This hull carries six sprung sensors along a pipe, and their soft springs alone hold it up, so every gram counts. From its front face, three springs centre at 31 mm and three at 105 mm, each row at 120° and the second turned by 60°. Spring feet are 24 mm wide and sit flat, 21 mm from the axis; each has clamp screws (M3) 25 mm to either side of its centre, 13 mm apart. A 7 mm sealed lead fitting, 7 mm long, enters 25 mm behind each centre. The front row's faces also take an M4 lug screw at 120.5 mm. A nose plug with O-rings closes the front, with six M3 screws on a 37 mm circle and a 3 mm dowel; a tail housing with a 29 mm socket, and an O-ring round it against the hull's rear face, closes the rear with four on 39 mm. A 25.4 mm sled slides inside. Expect 40 bar outside, in water or fuel, and a 4.1 kN pull. Quantity: 20 a year.

Six flat seats at 21 mm radius describe a hexagon 42 mm across flats. Its faces are 24.2 mm wide, just enough for the spring feet. Hexagon bar is commonly sold at 41 and 46 mm, not at 42, so the six faces are milled from 50 mm round bar, which holds the 48.5 mm across corners.

Strength is not the issue: the pull spread over the 700 mm² or so that a row of lead and clamp holes leaves is 6 MPa, and 40 bar outside puts about 13 MPa into the wall at the bore. Weight is, so the hull is 6061-T6. At 150 mm long it weighs about 0.4 kg, against 1.2 kg in steel.

The bore is 26 mm for the first 15 mm, where the nose seals, and 25.8 mm beyond, so only the sealing length of it needs the fine finish. The six lead seats and the rear face round the pilot meet O-rings too, and need the same. The wall is about 8 mm at mid-face, which is enough for blind threads; no screw reaches the dry inside. Each lead fitting gets a 7 mm seat on a shoulder, so pressure pushes it home. A 2 mm pilot centres the tail housing.

The bar is bored from both ends, the faces milled and drilled one at a time, the lead seats reamed, and the hull anodised.

CAD program (CadQuery, mm):

```python
"""Carrier: the hull. x = 0 is its front face, and x runs to the rear.
The constants that end in _X count from a point 24 mm ahead of that face."""

import cadquery as cq
from math import ceil, cos, radians, sin, tan

PITCH = {2.5: 0.45, 3: 0.5, 4: 0.7, 5: 0.8}
GRIP, TAP_LEAD = 5, 3  # thread that a screw engages; pitches that the tap goes past its tip
POINT = 140  # drill point
EDGE = 0.5  # chamfer
DOWEL_IN = 5
DOWEL_DRILL = 2.8
DOWEL_TIGHT = 2.98
LEAD_IN = (1.5, 0.5)  # long, deep
SEAL_LAND, PAST_LAND = 15, 0.1  # the finished length of a seal's bore; beyond it the bore is so much smaller a side
# From here to STUD_ROOT: the tow joints ahead of the hull, which here only set how thick the nose plug's flange is
FRONT_X, LINK_LONG, WAIST_LONG, PIN_IN = -129.5, 61, 19, 4.5
COLLAR_D = 30
COLLAR_RIM = 0.3
SWING = 55  # degrees that a tow joint swings to each side
PITCH_AHEAD = 3.5  # between the two axes of a tow joint
NECK_X = FRONT_X + LINK_LONG + WAIST_LONG
REAR_X = NECK_X + LINK_LONG - 2 * PIN_IN
STUD_ROOT = round(PITCH_AHEAD + (PIN_IN - PITCH_AHEAD - COLLAR_RIM) * cos(radians(SWING)) + COLLAR_D / 2 * sin(radians(SWING)), 1)
HEX, CARRIER_X, CARRIER_LONG = 42, 24, 150
CARRIER_BORE = 26
NOSE_CIRCLE, NOSE_SCREWS = 37, (36, 84, 156, 204, 276, 324)  # the circle keeps the heads clear of the tow joint ahead, the angles keep the threads clear of the clamp screws'
NOSE_DOWEL_CIRCLE, NOSE_DOWEL = 34.6, 60
NOSE_COUNTERBORE = 3.2
TAIL_CIRCLE, TAIL_SCREWS, TAIL_PILOT_D, TAIL_PILOT = 39, (30, 150, 210, 330), 29, 2
NOSE_THICK = CARRIER_X - REAR_X - STUD_ROOT
FLATS = (0, 60, 120, 180, 240, 300)
ROW_X, ROW_PITCH = 55, 74
LOOP_CLAMPED = 2.7
BAR, BAR_PITCH, BAR_SCREWS = (10, 24, 4), 50, 13  # a clamp bar lies across each end of a spring's foot, with two countersunk screws
ENTRY_D, ENTRY_DEEP, ENTRY_MOUTH, ENTRY_HOLE = 7, 7, 8, 6  # a lead fitting sits on the shoulder, under the spring's foot; the plug on its wires passes the hole
GUARD_X = 144.5
GUARD_BASE = 5
SCREW_SUNK = 1
STATIONS = [(angle, ROW_X + ROW_PITCH * row) for row in (0, 1) for angle in FLATS[row::2]]


def section(outside):
    """The turned piece within outside, which holds (x, radius) and runs toward +x."""
    points = [(outside[0][0], 0), *outside, (outside[-1][0], 0)]
    return cq.Workplane("XY").polyline(points).close().revolve(360, (0, 0, 0), (1, 0, 0))


def flipped(corners, about=0):
    return [(2 * about - x, *rest) for x, *rest in corners[::-1]]


def band(x0, x1, d, edge0=EDGE, edge1=EDGE):
    """A diameter from x0 to x1 with chamfered ends; negative chamfers open a bore."""
    start = [(x0, d / 2 - edge0), (x0 + abs(edge0), d / 2)] if edge0 else [(x0, d / 2)]
    return start + ([(x1 - abs(edge1), d / 2), (x1, d / 2 - edge1)] if edge1 else [(x1, d / 2)])


def ring_of(circle, angles):
    """Places (y, z) on a bolt circle."""
    return [(-circle / 2 * sin(radians(a)), circle / 2 * cos(radians(a))) for a in angles]


def grid(x, y):
    return [(i * x / 2, j * y / 2) for i in (-1, 1) for j in (-1, 1)]


def facing(x, way, places):
    """Places (y, z) on the end face at x that looks along way (1 or -1)."""
    return [cq.Location((x, y, z)) * cq.Location((0, 0, 0), (0, 1, 0), 90 * way) for y, z in places]


def thread_depths(d, grip=GRIP, lead=TAP_LEAD):
    """How deep the tap and the drill go for a screw that engages grip."""
    tap = ceil(10 * (grip + lead * PITCH[d])) / 10
    return tap, ceil(10 * (tap + 1.6 * PITCH[d])) / 10


def drill_point(d):
    return d / 2 / tan(radians(POINT / 2))


def turned_hole(points):
    """The room of a hole about z, from its half section (radius, z)."""
    return cq.Workplane("XZ").polyline(points).close().revolve(360, (0, 0, 0), (0, 1, 0))


def blind_thread(d, grip=GRIP, lead=TAP_LEAD):
    """The room of a blind tapped hole, below z = 0."""
    (tap, drill), core = thread_depths(d, grip, lead), d - PITCH[d]
    return turned_hole([(0, 0), (d / 2, 0), (d / 2, -tap), (core / 2, -tap), (core / 2, -drill), (0, -drill - drill_point(core))])


def dowel_seat():
    """The room of a blind reamed hole with its lead-in, below z = 0."""
    r, core, drill = DOWEL_TIGHT / 2, DOWEL_DRILL / 2, DOWEL_IN + 0.6
    return turned_hole([(0, 0), (r + 0.3, 0), (r, -0.3), (r, -DOWEL_IN), (core, -DOWEL_IN), (core, -drill), (0, -drill - drill_point(DOWEL_DRILL))])


def lead_entry():
    """The room of a lead fitting: a 60 degree mouth, the shoulder and the hole into the bore, below z = 0."""
    mouth, seat, hole = ENTRY_MOUTH / 2, ENTRY_D / 2, ENTRY_HOLE / 2
    sunk = (mouth - seat) / tan(radians(60 / 2))
    return turned_hole([(0, 0), (mouth, 0), (seat, -sunk), (seat, -ENTRY_DEEP), (hole, -ENTRY_DEEP), (hole, -HEX / 4), (0, -HEX / 4)])


def seal_mouth(x, d):
    """The lead-in of a seal's bore that opens toward +x."""
    return [(x - LEAD_IN[0], d / 2), (x, d / 2 + LEAD_IN[1])]


def seal_land(x, d):
    return [(x - SEAL_LAND - 1, d / 2 - PAST_LAND), (x - SEAL_LAND, d / 2), *seal_mouth(x, d)]


def on_flat(angle, x, y=0, r=HEX / 2):
    return cq.Location((0, 0, 0), (1, 0, 0), angle) * cq.Location((x, y, r))


def placed(tool, places):
    """A copy of the tool at each place."""
    return cq.Workplane("XY").newObject([tool.val().moved(place) for place in places])


BAR_HOLES = grid(BAR_PITCH, BAR_SCREWS)
GUARD_FLATS, GUARD_GRIP, GUARD_LEAD = FLATS[::2], 8 + SCREW_SUNK - GUARD_BASE, 2
NOSE_GRIP, BAR_GRIP = 8 - NOSE_THICK + NOSE_COUNTERBORE, 12 - BAR[2] - LOOP_CLAMPED
CARRIER_PILOT = band(CARRIER_LONG, CARRIER_LONG + TAIL_PILOT, TAIL_PILOT_D - 0.05, 0, 0.3)
CARRIER_INSIDE = flipped(seal_land(0, CARRIER_BORE)) + band(0, CARRIER_LONG + TAIL_PILOT, CARRIER_BORE - 2 * PAST_LAND, 0, -0.3)[1:]

carrier = (
    cq.Workplane("YZ")
    .polygon(6, HEX / cos(radians(30)))
    .extrude(CARRIER_LONG)
    .union(section(CARRIER_PILOT))
    .cut(section(CARRIER_INSIDE))
    .cut(placed(blind_thread(3, BAR_GRIP), [on_flat(angle, x - CARRIER_X + u, v) for angle, x in STATIONS for u, v in BAR_HOLES]))
    .cut(placed(lead_entry(), [on_flat(angle, x - CARRIER_X + BAR_PITCH / 2) for angle, x in STATIONS]))
    .cut(placed(blind_thread(4, GUARD_GRIP, GUARD_LEAD), [on_flat(angle, GUARD_X - CARRIER_X) for angle in GUARD_FLATS]))
    .cut(placed(blind_thread(3, NOSE_GRIP), facing(0, -1, ring_of(NOSE_CIRCLE, NOSE_SCREWS))))
    .cut(placed(dowel_seat(), facing(0, -1, ring_of(NOSE_DOWEL_CIRCLE, [NOSE_DOWEL]))))
    .cut(placed(blind_thread(3), facing(CARRIER_LONG, 1, ring_of(TAIL_CIRCLE, TAIL_SCREWS))))
)

result = carrier
```
